A robot's laser scanner must look level, or its beam meets the floor or passes over people's legs. This part carries the scanner and lets it be levelled.

Positions are from the scanner's middle.
- The scanner weighs 250 g. Its foot is 60 x 60 mm, with four M4 threads at ±20, ±20 mm.
- Its underside stands 12 mm above a 3 mm steel floor.
- Free room: 70 mm ahead, 42 mm behind, 50 mm to each side.
- Tilt must be adjustable by at least 1 degree each way, fore and aft and sideways.
- Adjustment is done from under the floor, with the covers on and the scanner running.
- It must hold its setting while driving over sills.
- 200 a year, indoors.

Three points define a plane, so the scanner stands on a flat plate with three M5 levelling screws. They come up through the floor into clinch nuts in the plate, and a spring round each takes up all play. The springs press with 23 N each, against 3.3 N of weight.

The screws stand at 0, -42 and at ±40, 20 mm, outside the scanner's own holes. That wide triangle makes the setting fine: one turn of the front screw moves the plate 0.8 mm over 62 mm, or 0.7 degrees.

I cut the plate from 4 mm aluminium by laser. This leaves 8 mm under it for the springs. It measures 96 x 80 mm, with at least 8 mm from the middle of each levelling screw to the edge, and corners of R8. The scanner is screwed to it from below through four 4.5 mm holes, before both go in.

The part in build123d (millimetres):

```python
"""Lidar bracket. A levelling plate, drawn under the lidar's middle. Three screws from under the floor draw it down onto their springs."""

from build123d import *

SIDES = ENDS = (-1, 1)
CLEAR = {3: 3.4, 4: 4.5, 5: 5.5, 6: 6.6, 8: 9}  # clearance holes, ISO 273 medium
CLINCH = {3: (4.2, 6.3, 1.5), 4: (5.4, 7.9, 2), 5: (6.4, 8.7, 2), 6: (8.7, 11, 4), 8: (10.5, 12.7, 5.5)}  # clinch nuts: shank, body, height
LIDAR_W = 60
LIDAR_SCREWS = [(s * 20, e * 20) for e in ENDS for s in SIDES]
LEVEL_T, LEVEL_RIM, LEVEL_SCREWS = 4, 8, [(0, -42), (-40, 20), (40, 20)]  # three sprung screws, turned from under the robot with its covers on, tilt the scan plane by 1.3 degrees each way

(_, front), _, (side, _) = LEVEL_SCREWS
with BuildPart() as bracket:
    with BuildSketch():
        with Locations((0, front - LEVEL_RIM)):
            RectangleRounded(2 * (side + LEVEL_RIM), LIDAR_W / 2 - front + LEVEL_RIM, LEVEL_RIM, align=(Align.CENTER, Align.MIN))
    extrude(amount=-LEVEL_T)
    with Locations(LEVEL_SCREWS):
        Hole(CLINCH[5][0] / 2)
    with Locations(LIDAR_SCREWS):
        Hole(CLEAR[4] / 2)

result = bracket.part
```
